Under the floor of a vacuum sealer, a compact air cylinder pushes this part down, and the part pulls two posts with it. With the middle of its top face as datum, the cylinder's 12 mm rod, threaded M8 inside, meets it at x 0, and the 16 mm posts, also threaded M8, at x ±122. The force is up to 880 N, and the posts run in ball bushes 70 long, which must not be wrung. At the bottom of the stroke there is 24 mm of room below the top face, over a width of 34. 200 a year are built.

This is a beam pushed in the middle and held at its ends, and stiffness matters more than strength. In steel, 270 x 30 x 20, it sags 880 x 244³ / (48 x 210,000 x 20,000) = 0.06 mm. The same bar in aluminium would sag three times as much and tilt the posts in their bushes accordingly.

The bending moment is 440 N x 122 mm = 54 N·m. The weakest section is the middle, where the rod's screw goes through, with about 48 MPa. S235 flat bar is enough, zinc plated against rust.

The posts stand in 16 mm seats, 3 deep, so the seats and not the screws set their distance. Both are bored in the set-up that faces the top, which keeps the posts parallel. All three M8 screws come from below, with 8 mm heads in counterbores 8.5 deep, so nothing stands out into the 24 mm of room.

The part in build123d (millimetres):

```python
"""Yoke."""

from build123d import *

CLEAR = {3: 3.4, 4: 4.5, 5: 5.5, 6: 6.6, 8: 9, 10: 11}  # ISO 273
COUNTERBORE = {4: 8, 5: 9.5, 6: 11, 8: 14.5}
POST_X, POST_D, POST_SEAT = 122, 16, 3
POST_SINK = 8.5
BEAM_L = 270
BEAM_W = 30
YOKE_H = 20
X, Y, Z = Vector(1, 0, 0), Vector(0, 1, 0), Vector(0, 0, 1)
BELOW = (Align.CENTER, Align.CENTER, Align.MAX)
CUT = Mode.SUBTRACT


def facing(point, way, across=None):
    """A place at point whose z runs along way, and whose x along across."""
    if across is None:
        across = Y if abs(Vector(way).X) > 0.9 else X
    return Location(Plane(origin=point, x_dir=across, z_dir=way))


def drilled(d, depth):
    Cylinder(d / 2, depth, align=BELOW, mode=CUT)


def counterbored(d, sink, depth):
    drilled(CLEAR[d], depth)
    drilled(COUNTERBORE[d], sink)


with BuildPart() as yoke:
    Box(BEAM_L, BEAM_W, YOKE_H, align=BELOW)
    with GridLocations(2 * POST_X, 0, 2, 1):
        drilled(POST_D, POST_SEAT)
    with Locations(facing((0, 0, -YOKE_H), -Z)):
        with GridLocations(POST_X, 0, 3, 1):
            counterbored(8, POST_SINK, YOKE_H)

result = yoke.part
```
